- Closes the pod end of a foam-filled wing panel. One per wing, 24 a year, alike if turned over.
- Places are (ahead of the trailing edge, above the chord plane) in mm, square to the edge.
- Skins: chord 746, 63 above and 37 below the chord, 0.3 thick, bonded round the rib. A trailing-edge wedge reaches 19 ahead.
- Main spar, 44.5 x 73.5, at (475, 8); rear tube, 18 across, at (200, 5). Both pass through 17 degrees off square, as do the ducts and bores below, and are bonded.
- Cable ducts: 32 across at (395, 8) and 54 at (566, 6). Their mandrels draw out through the rib.
- Resin is poured in through the rib. Later a tube cutter, led by it, bores the foam at (235, 6), (283, 8), (342, 10), (630, 8) and (683, 5), with diameters 36, 46, 58, 58 and 34.
- The panel is carried by its spars, on a joiner and a dowel from the pod. This rib stands about 1.5 clear of the pod.

This rib is a closing wall and a drilling guide at once. I cut it from 4 mm plywood by laser: it glues well to skin, foam and aluminium, and every hole comes in one pass.

The cutter holes are 3 to 4.5 mm larger than their bores, and they double as pour holes. At 17 degrees a tube needs its diameter / cos 17 + 4 x tan 17. That is 36.8 and 38.9 mm for the 34 and 36 mm tubes, which pass their holes of 37 and 39. The 46 and 58 mm tubes need 49.3 and 61.9 mm, and would jam in holes of 49 and 61, only 3 mm over. So their holes are 50 and 62.5 mm. The duct holes are 3 and 4 mm over, because the mandrels cross the rib aslant. The spar windows are widened for the same slant: a plain 44.5 mm slot would jam at 17 degrees.

The tail stops 20 mm ahead of the trailing edge to clear the wedge. The outline lies one glue line inside the skins.

So many holes leave webs of only about 6 mm between neighbours, and 5.5 mm at the thinnest. That is acceptable once the foam has set behind them, but the bare rib has to be handled with care.

CAD program (OpenSCAD, mm):

```openscad
// Root rib.
//
// The origin lies on the chord plane, 394.5 ahead of the trailing edge, in the middle of the plate's thickness.
// x runs aft along the rib, y up and z away from the pod.

$fn = 96;
eps = 0.01;

BOND = 0.15;  // glue line
ANHEDRAL = 0.6;
SWEEP = 14;
ROOT_CHORD = 747;
TIP_CHORD = 640;
TIP_STATION = 3450;
ROOT_CREST = 63;  // heights over, and depth under, the chord
TIP_CREST = 45;
KEEL = 37;
CREST_AHEAD = 475;
KEEL_AHEAD = 500;
UPPER_FLAT = 175;  // the flat run before the trailing edge
UPPER_SLOPE = 7.5;
LOWER_FLAT = 400;
LOWER_SLOPE = 4.3;
EDGE_R = 3;
SKIN_WALL = 0.3;  // the spars bear the wing's bending; the skins only face the foam
EDGE_LAP = 16;  // how far the strip reaches that laps the skins' seam from inside
SPAR_AHEAD = 475;
SPAR_UP = 8;
INNER_SPAR = [44.5, 73.5];
REAR_AHEAD = 200;
REAR_UP = 5;
REAR_D = 18;
RIB_T = 4;
ROOT_BORES = [[235, 6, 36], [283, 8, 46], [342, 10, 58], [630, 8, 58], [683, 5, 34]];  // ahead, up, diameter
BORE_PLAY = [[34, 3], [36, 3], [46, 4], [58, 4.5]];  // a rib's hole is so much wider than its bore, whose cutter crosses it aslant
LIFT_DUCT = [566, 6, 54];
INNER_DUCT = [395, 8, 32];
LIFT_DUCT_PLAY = 4;  // a duct crosses the ribs aslant
INNER_DUCT_PLAY = 3;
SIDE_ANGLE = 3;

SPAR_TWIST = -atan(tan(ANHEDRAL) / sin(SWEEP));  // both spars lie flat on one joiner
SKEW = SWEEP + SIDE_ANGLE;  // between the rib's normal and the trailing edge
RIB_STATION = 128.1795;  // the rib's origin, along the trailing edge
RIB_AHEAD = 394.5032;  // and ahead of it
RIB_TAIL = EDGE_R + EDGE_LAP + 1;
SLIP = RIB_T / 2 * tan(SKEW + 2);
NOSE_STEPS = 112;
BACK_STEPS = 30;

// Where a line along the wing meets the rib, in the rib's own coordinates.
function on_plane(ahead, up) = [(RIB_AHEAD - ahead) / cos(SKEW), up];

// How far a point of the wing lies outboard of the rib's middle plane.
function outboard(station, ahead) =
    (station - RIB_STATION) * cos(SKEW) + (ahead - RIB_AHEAD) * sin(SKEW);

function flat_height(ahead, slope) = EDGE_R / cos(slope) + (ahead - EDGE_R) * tan(slope);

function chord_at(s) = ROOT_CHORD + (TIP_CHORD - ROOT_CHORD) * s / TIP_STATION;

function bezier(c, t) =
    pow(1 - t, 3) * c[0] + 3 * t * pow(1 - t, 2) * c[1] + 3 * t * t * (1 - t) * c[2] + pow(t, 3) * c[3];

function heading(c, t) =
    let (d = pow(1 - t, 2) * (c[1] - c[0]) + 2 * t * (1 - t) * (c[2] - c[1]) + t * t * (c[3] - c[2]))
    d / norm(d);

// Control points of (ahead, up) for two runs over (1) or under (-1) the chord:
// from the nose to the crest, and on to the flat.
function aerofoil(s, side) =
    let (
        chord = chord_at(s),
        high = side > 0 ? ROOT_CREST + (TIP_CREST - ROOT_CREST) * s / TIP_STATION : KEEL,
        crest = side > 0 ? CREST_AHEAD : KEEL_AHEAD,
        flat = side > 0 ? UPPER_FLAT : LOWER_FLAT,
        slope = side > 0 ? UPPER_SLOPE : LOWER_SLOPE,
        low = flat_height(flat, slope),
        handle = (crest - flat) / 3
    )
    [
        [[chord, 0], [chord, 0.62 * high], [chord - 0.42 * (chord - crest), high], [crest, high]],
        [[crest, high], [crest - handle, high], [flat + handle, low + handle * tan(slope)], [flat, low]]
    ];

// A point of a run, so far inside the skin.
function lining(curve, side, t, inset = SKIN_WALL + BOND) =
    let (p = bezier(curve, t), d = heading(curve, t))
    [p[0] - inset * d[1], side * (p[1] + inset * d[0])];

// Where the straight rule from the root's aerofoil to the tip's meets the rib.
function rule_point(side, run, t) =
    let (
        a = lining(aerofoil(0, side)[run], side, t),
        b = lining(aerofoil(TIP_STATION, side)[run], side, t),
        from = outboard(0, a[0]),
        to = outboard(TIP_STATION, b[0]),
        p = a + (b - a) * from / (from - to)
    )
    on_plane(p[0], p[1]);

// One side of the rib, from the nose to the tail.
function rib_side(side, first = 0) =
    let (slope = side > 0 ? UPPER_SLOPE : LOWER_SLOPE)
    [
        for (k = [first : NOSE_STEPS])
            let (t = k / NOSE_STEPS) rule_point(side, 0, t) + [SLIP * (1 - t * t), 0],
        for (k = [1 : BACK_STEPS]) rule_point(side, 1, k / BACK_STEPS),
        on_plane(RIB_TAIL, side * (flat_height(RIB_TAIL, slope) - (SKIN_WALL + BOND) / cos(slope) - SLIP * tan(slope)))
    ];

// The room inside the skins, where the plate stands.
module rib_outline() {
    upper = rib_side(1);
    lower = rib_side(-1, first = 1);
    polygon([each upper, for (k = [len(lower) - 1 : -1 : 0]) lower[k]]);
}

module spar_window(size, r = 2) {
    w = size[0] / 2 + 0.12 + RIB_T / 2 * sin(SKEW);
    h = size[1] / 2 + 0.15;
    offset(r = r) offset(delta = -r)
        polygon([
            for (c = [[w, h], [-w, h], [-w, -h], [w, -h]])
                on_plane(
                    SPAR_AHEAD - c[0] * cos(SPAR_TWIST) + c[1] * sin(SPAR_TWIST),
                    SPAR_UP + c[0] * sin(SPAR_TWIST) + c[1] * cos(SPAR_TWIST)
                )
        ]);
}

module tube_window(d, ahead, up, play = 0.3) {
    long = (d + play) / cos(SKEW) + RIB_T * tan(SKEW);
    r = (d + play) / 2 - 0.01;
    translate(on_plane(ahead, up))
        offset(r = r)
            square([long - 2 * r, d + play - 2 * r], center = true);
}

module round_hole(hole, play) {
    translate(on_plane(hole[0], hole[1]))
        circle(d = hole[2] + play);
}

module root_rib() {
    difference() {
        linear_extrude(height = RIB_T, center = true)
            rib_outline();
        linear_extrude(height = RIB_T + 2 * eps, center = true) {
            spar_window(INNER_SPAR);
            tube_window(REAR_D, REAR_AHEAD, REAR_UP);
            round_hole(INNER_DUCT, INNER_DUCT_PLAY);
            round_hole(LIFT_DUCT, LIFT_DUCT_PLAY);
            for (bore = ROOT_BORES)
                round_hole(bore, lookup(bore[2], BORE_PLAY));
        }
    }
}

root_rib();
```
